Each end of a patrol robot's suspension damper is held beside a 10 mm steel plate by an M8 screw. The part asked for carries the damper's eye and keeps it clear of the plate.

Measured from the plate's face:

- The eye is 20 mm wide, with a 12.04 mm bore, and its middle lies 27 mm out.
- The eye must turn freely through about 12° while the screw stays tight.
- A flanged nut, 17.9 mm across, closes the outer end and keeps the eye on.
- The screw is tightened to 12 kN.
- The damper pulls or pushes with up to 1,000 N, across the screw.
- The place is wet and gritty.

Four are used in a robot, so 400 a year.

The screw must clamp something solid, or it would pinch the eye. So this is a stepped sleeve, 37.2 mm long, clamped between plate and nut. A 20 mm collar fills the first 16.8 mm; the neck beyond it, 11.94 mm across, carries the eye with 0.4 mm of end play. The bore is 8.4 mm for the M8 screw.

The neck decides the material. Its ring of 56.5 mm² takes 12,000 / 56.5 = 212 MPa from the screw. The damper adds 1,000 N × 10.2 mm / 126 mm³ = 81 MPa. Together that is 293 MPa: too much for S235, but within C45.

At the plate the wider collar spreads the clamping force, so that 27 N m doesn't open the joint. The shape is round throughout, so it is turned in two chuckings, with a chamfer to lead into the eye, and zinc plated.

The part in CadQuery (millimetres):

```python
"""Damper sleeve."""

import cadquery as cq

LEAD_IN = 0.5
ARM_Y = 205
DAMPER_Y = 178
EYE_W = 20
EYE_BORE = 12
EYE_PLAY = 0.2

DAMPER_SPACE = ARM_Y - DAMPER_Y - EYE_W / 2 - EYE_PLAY
DAMPER_SLEEVE_L = DAMPER_SPACE + EYE_W + 2 * EYE_PLAY
DAMPER_SLEEVE_SHAPE = [
    (10, 0),
    (10, DAMPER_SPACE),
    (EYE_BORE / 2 - 0.03, DAMPER_SPACE),
    (EYE_BORE / 2 - 0.03, DAMPER_SLEEVE_L - LEAD_IN),
    (EYE_BORE / 2 - LEAD_IN, DAMPER_SLEEVE_L),
    (4.2, DAMPER_SLEEVE_L),
    (4.2, 0),
]

result = (
    cq.Workplane("XZ")
    .polyline(DAMPER_SLEEVE_SHAPE)
    .close()
    .revolve(360, (0, 0, 0), (0, 1, 0))
)
```
